- The standing friction face of a spring-closed holding brake: the disc is pressed against it.
- Datum: shaft axis and friction face.
- The disc's lining is a ring from 66 to 87 mm diameter.
- Three spacers, 8 mm across, stand on the friction side at 48.5 mm radius, at 60, 180 and 300 degrees. M4 screws pass through them from behind.
- A splined hub of 34 mm turns in the middle.
- Behind the face, a fixed boss of 49 mm diameter begins at 3.5 mm, six ribs at 4.5 mm, and a wall at 7.5 mm. The ribs stand at 30 degrees and every 60 from there, so the screw heads lie between them. Screw heads and washers take 3.4 mm.
- Outside room: 116 mm diameter.
- Load: 444 N from the springs, and 6 N m of friction torque on this face.
- Dry, with lining dust; long spells at rest must not rust the face.
- One a motor, 20,000 a year.

What counts here is one flat, rust-free face. The plate is blanked from S235, ground on both sides and nickel plated.

The wall behind allows 7.5 - 3.4 = 4.1 mm at the screws. At 2.8 mm the plate leaves 1.3 mm under their heads and 1.7 mm to the ribs.

Its outside is 108 mm, so each spacer stands fully on metal with 1.5 mm to spare. The 60 mm bore ends 3 mm inside the lining's inner edge, so the lining never overhangs and wears no step. It also clears the hub and the 49 mm boss by a wide margin.

Three 4.5 mm holes take the M4 screws. The friction torque loads each by only 6 / 0.0485 / 3 = 41 N, which clamping carries, so the plate needs no dowels or tabs.

The part in build123d (millimetres):

```python
"""Fixed plate. Its back lies on z = 0, and its friction face on z = PLATE_T."""

import math
from build123d import *

CLEAR = {2.5: 2.9, 3: 3.4, 4: 4.5, 5: 5.5}
BRAKE_D = 108
PLATE_T, PLATE_BORE = 2.8, 60
SPACER_R = 48.5
SPACER_TURN = 60


def turned(point, degrees):
    x, y = point
    c, s = math.cos(math.radians(degrees)), math.sin(math.radians(degrees))
    return x * c - y * s, x * s + y * c


def around(point, count, start=0):
    return [turned(point, start + 360 * k / count) for k in range(count)]


SPACERS = around((SPACER_R, 0), 3, SPACER_TURN)

with BuildPart() as plate:
    with BuildSketch():
        Circle(BRAKE_D / 2)
        Circle(PLATE_BORE / 2, mode=Mode.SUBTRACT)
        with Locations(*SPACERS):
            Circle(CLEAR[4] / 2, mode=Mode.SUBTRACT)
    extrude(amount=PLATE_T)

result = plate.part
```
